Please draw the front of the robot's camera head. It closes the head's shell and holds a depth camera behind a dark window.

Datum: centre of the shell's front rim. The rim is 156 mm wide and 54 high with fully round ends, and its wall is 2 mm thick. The shell has two screw holes in its underside, 48 mm to each side and 9 mm behind the rim, for 2.9 mm tapping screws.

The camera is 90 mm wide, 25 high and 25 deep, with round ends, and weighs 72 g. It is fixed from behind by two M3 threads 45 mm apart, which take 3 mm of screw at most. Its plug leaves the back, 36 mm from the middle. The window is 90.4 by 25.4 mm and 2 mm thick.

Keep within 35 mm behind the rim and 5 mm ahead of it. The camera must come out for repair. 100 a year.

The camera and its window want the same outline, so one opening serves both: 90.6 by 25.6 mm with round ends, 27 mm deep. The camera goes in against the rear wall, and the window is glued in 0.5 mm ahead of it.

The front plate is 3 mm thick and follows the shell's outline, so the two end flush. Behind it stands a box only 56 mm wide. That is enough for the camera's two screws and leaves the plug, 36 mm from the middle, free. The box's rear wall is 5 mm thick: an M3x8 screw then enters the camera by exactly the 3 mm allowed.

Two blocks, 8 mm wide, reach into the shell just above its floor and take the tapping screws from below. Face and camera come out together when these are undone. To change the camera itself, the window's glue must be cut, since the camera leaves its box forward.

Plate, box and blocks are printed as one piece in PA12 and painted, as 100 a year don't call for a mould.

The part in build123d (millimetres):

```python
"""Head face. The origin is on the head's tilt axis: the centre of the shell's front rim is (0, -83, 49), y runs to the rear and z upward."""

from build123d import *

CLEAR = {2: 2.4, 2.5: 2.9, 3: 3.4, 4: 4.5, 5: 5.5, 6: 6.6, 8: 9}
SHELL = 2
HEAD_HALF = 78
HEAD_LOW = 22
HEAD_HIGH = 76
HEAD_FRONT = -86
CAMERA_L, CAMERA_W, CAMERA_HOLES = 90, 25, ((22.5, 0), (-22.5, 0))  # RealSense D435: two M3, 45 apart
BRACKET_T = 5
CUT = Mode.SUBTRACT
SIDES = (1, -1)


def grid(xs, ys):
    return [(x, y) for x in xs for y in ys]


def both(*values):
    return [s * v for v in values for s in SIDES]


def plane_at(axis, level):
    """The sketch plane square to an axis. Its coordinates are y, z across x; x, z across y; x, y across z."""
    return {"x": Plane.YZ.offset(level), "y": Plane.XZ.offset(-level), "z": Plane.XY.offset(level)}[axis]


def oblong(u0, u1, v0, v1, r=0):
    with BuildSketch(mode=Mode.PRIVATE) as sketch:
        w, h = abs(u1 - u0), abs(v1 - v0)
        with Locations(((u0 + u1) / 2, (v0 + v1) / 2)):
            if 2 * r >= min(w, h):
                SlotOverall(max(w, h), min(w, h), rotation=90 * (h > w))
            elif r:
                RectangleRounded(w, h, r)
            else:
                Rectangle(w, h)
    return sketch.face()


def prism(face, a, b, axis="z", mode=Mode.ADD):
    """Extrudes a face from a to b along an axis."""
    way = {"x": (1, 0, 0), "y": (0, 1, 0), "z": (0, 0, 1)}[axis]
    return extrude(plane_at(axis, min(a, b)) * face, abs(b - a), dir=way, mode=mode)


def block(x0, x1, y0, y1, z0, z1, r=0, mode=Mode.ADD):
    return prism(oblong(x0, x1, y0, y1, r), z0, z1, mode=mode)


def rods(spots, d, a, b, axis="z", mode=Mode.ADD):
    with BuildSketch(mode=Mode.PRIVATE) as sketch:
        with Locations(*spots):
            Circle(d / 2)
    return prism(sketch.sketch, a, b, axis, mode)


def holes(spots, d, a, b, axis="z"):
    rods(spots, d, a, b, axis, CUT)


EYE_Z, FACE_SCREWS = (HEAD_LOW + HEAD_HIGH) / 2, grid(both(48), [HEAD_FRONT + 12])


def head_section(y, inset):
    return plane_at("y", y) * oblong(inset - HEAD_HALF, HEAD_HALF - inset, HEAD_LOW + inset, HEAD_HIGH - inset, 30)


back = HEAD_FRONT + CAMERA_W + 2
with BuildPart() as face:
    extrude(head_section(HEAD_FRONT + 3, 0), 3)
    fillet(face.edges().group_by(Axis.Y)[0], 2)
    block(-28, 28, HEAD_FRONT + 3, back + BRACKET_T, EYE_Z - 16, EYE_Z + 16)
    for x in both(48):
        block(x - 4, x + 4, HEAD_FRONT + 3, HEAD_FRONT + 17, HEAD_LOW + SHELL + 0.05, HEAD_LOW + 12)
    prism(oblong(-CAMERA_L / 2 - 0.3, CAMERA_L / 2 + 0.3, EYE_Z - 12.8, EYE_Z + 12.8, 13), HEAD_FRONT, back, "y", CUT)
    holes([(x, EYE_Z) for x, _ in CAMERA_HOLES], CLEAR[3], back, back + BRACKET_T, "y")
    holes(FACE_SCREWS, 2.3, 0, HEAD_LOW + 11)

result = face.part
```
